Warm air of up to 65 °C must stay inside an incubator whose door is held shut only by magnets, with 76 N at its free edge; this part seals the top and the bottom of the door opening. It sits in a groove in the door's back, 15 mm wide and 3 mm deep, which runs round a rectangle of 538 × 483 mm along its middle line, 9 mm outside the opening's edge, and it meets upright lengths at the corners. When shut, the door's back stands 6 mm from the cabinet's flat face. The magnets alone must be able to close the door fully; the seal is wiped with detergent and 70% ethanol, and 1200 pieces are needed a year.

The seal has to be very soft, because the magnets have only 76 N for the whole frame. A solid strip is out: even at 1 N per millimetre, this length alone would push back with 538 N.

So I extrude a hollow D in EPDM, 14 mm wide and 11 mm high, with a wall of only 0.6 mm. It yields by bending its wall. Between groove and cabinet there are 3 + 6 = 9 mm, so it is squeezed by 2 mm, which also takes up small errors in door and face. I estimate 17 N of push from the whole frame at the door's grip, still to be tested.

The flat base is bonded in the groove with 0.5 mm of room at each side, and the rounded top meets the cabinet.

Both ends are mitred at 45°, which makes the piece 524 mm long inside and 552 mm outside, so the hollow section carries on round the corners. EPDM withstands the warmth and the ethanol.

The model, in CadQuery:

```python
"""Long gasket."""

import math
import cadquery as cq

AXIS_X = -82.5
OPENING_X = (AXIS_X - 260, AXIS_X + 260)
GASKET_W = 14
GASKET_H = 11
GASKET_WALL = 0.6
GASKET_OUT = 9
GASKET_LONG = OPENING_X[1] - OPENING_X[0] + 2 * GASKET_OUT


def gasket_section(inset, length):
    """A bar of the D section, drawn in by inset, reaching length each way along x."""
    half, top = GASKET_W / 2 - inset, GASKET_H - inset
    return (
        cq.Workplane("YZ")
        .polyline([(-half, inset), (half, inset), (half, top), (-half, top)])
        .close()
        .extrude(length, both=True)
        .edges("|X")
        .edges(">Z")
        .fillet(half - 0.5)
    )


def mitres(length, width, angle):
    """The plan of a bar with both ends mitred: length along its middle, the long side at +y."""
    more = width * math.tan(math.radians(angle))
    return (
        cq.Workplane("XY")
        .polyline([(more - length / 2, -width), (length / 2 - more, -width), (length / 2 + more, width), (-length / 2 - more, width)])
        .close()
    )


length = GASKET_LONG

gasket = (
    gasket_section(0, length)
    .cut(gasket_section(GASKET_WALL, length))
    .intersect(mitres(length, GASKET_W, 45).extrude(GASKET_H))
)

result = gasket
```
